We need 200 caps a year to close the nose of a grinding spindle that works in coolant and grit inside 85 mm bores. The datum is the end face of the steel nose tube.

- **Tube:** 76.2 mm outside, 55.008 mm bore; four M4 threads, 10 mm deep, on a 66 mm circle at 45° to the vertical.
- **Bearings:** 55 mm outer rings start 5.98 mm inside. The cap clamps them against 100 N along the axis. Their stack may be 0.5 mm short.
- **Air:** 1 bar from a 3 mm hole in the tube's face, 32 mm left of the axis seen from the wheel.
- **Shaft:** 36 mm across, with a 36 × 47 × 7 mm lip seal to be housed.
- **Spinning disc:** rear face 12.5 mm ahead, with a ring groove 45 to 54 mm across and 2.5 mm deep.

Coolant that gets past the disc must drain.

Clamping bearings and keeping grit out meet in one turned ring of 42CrMo4, which expands with the steel tube.

Its 54.94 mm spigot reaches 6 mm in to the outer rings. It is left 0.5 mm long, then ground to 0.02 mm more than the measured depth from the tube's face to the rings, so the screws clamp even a short stack. Four M4 screw heads sink below the front face, clear of the disc.

The cap is 12 mm thick, leaving 0.5 mm to the disc. A tongue 46 to 53 mm across and 2.5 mm high stands in the disc's groove with 0.5 mm gaps, forming a maze.

Air enters from the back through a 3 mm hole, with a recess for an O-ring at the joint. A 2.5 mm cross drilling takes it to a 42 mm chamber ahead of the lip seal, and an M3 plug closes the drilling's outer end. Most air leaves by the maze; a 2.5 mm hole below drains the chamber.

The model, in OpenSCAD:

```openscad
// Front cap. z = 0 is its front face, 12 mm ahead of the tube's end face.
// +Z points into the tube, +Y up, and +X to the left seen from the wheel.

$fn = 96;

INCH = 25.4;
EDGE = 0.5;  // broken edges
POINT = tan(20) / 2;  // length of a 140 degree drill point, in diameters
TURNED_PLAY = 0.06;
M3 = [3, 0.5, 2.5];
OD = 55;
SEAL_BORE = 36;
SEAL_D = 47;
SEAL_EDGE = 0.3;
GROOVE_W = 2.15;
GROOVE_DEPTH = 1.15;
GROOVE_AT = 1.5;
TUBE_D = 3 * INCH;
AIR_D = 3;
AIR_R = 32;
AIR_SEAT_D = 7.2;
CAP_T = 12;
GAP = 0.5;
CAP_SPIGOT = 6;
CAP_CIRCLE = 66;
CAP_SCREWS = 4;
CAP_ANGLE = 45;
CAP_HOLE = 4.5;
CAP_HEAD_HOLE = 7.5;
CAP_HEAD_DEPTH = 4.5;
CHAMBER_D = 42;
CHAMBER_FROM = 3.5;
CHAMBER_TO = 9.5;
PLUG_TAP = 4;
TONGUE_BORE = 46;  // maze
TONGUE_D = 53;
TONGUE_H = 2.5;
VENT_Z = (CHAMBER_FROM + CHAMBER_TO) / 2;
THROAT_D = SEAL_BORE + 2 * GAP;
eps = 0.01;

// A hole along +Z in steps of [diameter, depth], which ends in the drill's point.
module drilled(steps) {
    starts = [-eps, for (s = steps) s[1]];
    last = steps[len(steps) - 1];
    rotate_extrude()
        polygon([
            [0, -eps],
            for (i = [0 : len(steps) - 1])
                each [[steps[i][0] / 2, starts[i]], [steps[i][0] / 2, steps[i][1]]],
            [0, last[1] + POINT * last[0]]
        ]);
}

// A place on a rim, +Z toward the axis.
module radial(radius, angle, z) {
    rotate([0, 0, angle]) translate([radius, 0, z]) rotate([0, -90, 0]) children();
}

// A face at z, +Z into the piece.
module back(z) {
    translate([0, 0, z]) rotate([180, 0, 0]) children();
}

// Half section of the cap, with its O-ring groove.
module cap_section() {
    end = CAP_T + CAP_SPIGOT;
    spigot_d = OD - TURNED_PLAY;
    outside = [
        [TONGUE_D, -TONGUE_H],
        [TONGUE_D, 0],
        [TUBE_D - 2 * EDGE, 0],
        [TUBE_D, EDGE],
        [TUBE_D, CAP_T - EDGE],
        [TUBE_D - 2 * EDGE, CAP_T],
        [spigot_d, CAP_T],
        [spigot_d, end - EDGE],
        [spigot_d - 2 * EDGE, end]
    ];
    inside = [
        [SEAL_D + 2 * SEAL_EDGE, end],
        [SEAL_D, end - 0.8],
        [SEAL_D, CHAMBER_TO],
        [CHAMBER_D, CHAMBER_TO],
        [CHAMBER_D, CHAMBER_FROM],
        [THROAT_D, CHAMBER_FROM],
        [THROAT_D, 0],
        [TONGUE_BORE, 0],
        [TONGUE_BORE, -TONGUE_H]
    ];
    difference() {
        polygon([for (p = concat(outside, inside)) [p[0] / 2, p[1]]]);
        translate([OD / 2 - GROOVE_DEPTH, CAP_T + GROOVE_AT])
            square([GROOVE_DEPTH + eps, GROOVE_W]);
    }
}

module seal_cap() {
    difference() {
        rotate_extrude($fn = 192) cap_section();
        for (i = [0 : CAP_SCREWS - 1])
            rotate([0, 0, CAP_ANGLE + i * 360 / CAP_SCREWS])
                translate([CAP_CIRCLE / 2, 0, 0])
                    drilled([[CAP_HEAD_HOLE, CAP_HEAD_DEPTH], [CAP_HOLE, CAP_T + eps]]);
        // drains the chamber behind the maze
        radial(TUBE_D / 2, -90, VENT_Z) drilled([[M3[2], TUBE_D / 2]]);
    }
}

difference() {
    seal_cap();
    // purge air from the tube into the chamber
    translate([AIR_R, 0, 0]) back(CAP_T)
        drilled([[AIR_SEAT_D, GROOVE_DEPTH], [AIR_D, CAP_T - VENT_Z]]);
    radial(TUBE_D / 2, 0, VENT_Z)
        drilled([[M3[0], PLUG_TAP], [M3[2], TUBE_D / 2]]);
}
```
